The front wheel of a rubber track turns on a stub axle, bolted to a slider inside the hull. We need that axle.

Datum: the slider's outer face, outward positive.
- The slider is 20 mm thick with a 12.2 mm hole. Behind it go a 2.5 mm washer and an M12 lock nut 14.4 mm high.
- The hull's reinforced wall covers 0 to 6 mm. Its slot is 52 mm long and 24.5 mm high in the inner 4 mm, the doubler, and 53 by 25.5 mm in the outer 2 mm. It must keep the axle from turning and stop it after 10 mm each way.
- Two bearings of 15 mm bore, with a spacer, form a stack from 25 to 75 mm. An M8 bolt with a 24 mm washer clamps their inner rings from the outer end.

Loads: 600 N track pull; 2.7 kN upward on a kerb, at 50 mm. Wet and muddy. 400 a year.

At the bearing seat's inner end a kerb bends the axle with 2.7 kN × 25 mm = 67.5 N m; on a 15 mm diameter that is 205 MPa. C45 yields above 300 MPa, so it is turned from that and zinc-plated against the wet.

A 32 mm collar, 10 mm thick, stands on the slider. Two milled flats, 24 mm apart, run in the wall's slot and stop rotation, and its round ends meet the slot's ends after 10 mm. From the collar a 20 mm section leads to the bearings, and its step at 25 mm is their stop.

The seat is 14.98 mm, so bearings slide on by hand. It ends at 74.5 mm, 0.5 mm short of the stack, so the washer presses on the ring and not on the axle. The end is tapped M8, 20 mm deep.

The 40 mm M12 tail sees about 135 N m / 12 mm = 11 kN on a kerb; that joint is to be tested.

The model, in CadQuery:

```python
"""Idler axle."""

import cadquery as cq

LEAD_IN = 0.5
HULL_W = 340
WALL = 2
WALL_X = HULL_W / 2
IDLER_DOUBLER_T = 4
TRACK_X = 214
IDLER_W = 70
DISH_DEPTH = 15
IDLER_BOSS_H = 5
IDLER_HUB = IDLER_W / 2 - DISH_DEPTH + IDLER_BOSS_H
IDLER_BEARING = (15, 35, 11)  # 6202-2RS
INSIDE_X = WALL_X - WALL - IDLER_DOUBLER_T
COLLAR_D, COLLAR_T, COLLAR_FLATS, AXLE_STEP_D = 32, 10, 24, 20  # the collar stands on the slider, and its flats run in the doubler's slot
AXLE_SEAT = IDLER_BEARING[0] - 0.02
AXLE_SHOULDER, AXLE_END = TRACK_X - IDLER_HUB - INSIDE_X, TRACK_X + IDLER_HUB - INSIDE_X - 0.5
AXLE_THREAD = 12
AXLE_TAIL = 40
TAIL_CHAMFER = 1.2
END_THREAD = 8
END_TAP_DRILL = 6.8
END_TAPPED = 20
END_DRILLED = 25


def axle_outline():
    """Radius and z from the threaded tail to the outer end."""
    tail, collar, step, seat, c = AXLE_THREAD / 2, COLLAR_D / 2, AXLE_STEP_D / 2, AXLE_SEAT / 2, LEAD_IN
    return [
        (tail - TAIL_CHAMFER, -AXLE_TAIL), (tail, TAIL_CHAMFER - AXLE_TAIL), (tail, 0), (collar - c, 0), (collar, c), (collar, COLLAR_T - c), (collar - c, COLLAR_T),
        (step, COLLAR_T), (step, AXLE_SHOULDER), (seat, AXLE_SHOULDER), (seat, AXLE_END - c), (seat - c, AXLE_END),
    ]


flats = (
    cq.Workplane("XY")
    .rarray(COLLAR_D, COLLAR_FLATS + COLLAR_D, 1, 2)
    .rect(COLLAR_D, COLLAR_D)
    .extrude(COLLAR_T)
)

axle = (
    cq.Workplane("XZ")
    .polyline([(0, -AXLE_TAIL), *axle_outline(), (0, AXLE_END)])
    .close()
    .revolve(360, (0, 0), (0, 1))
    .faces(">Z").workplane()
    .cskHole(END_THREAD, END_THREAD + 2 * LEAD_IN, 90, depth=END_TAPPED)
    .faces(">Z").workplane()
    .hole(END_TAP_DRILL, END_DRILLED)
    .cut(flats)
)

result = axle
```
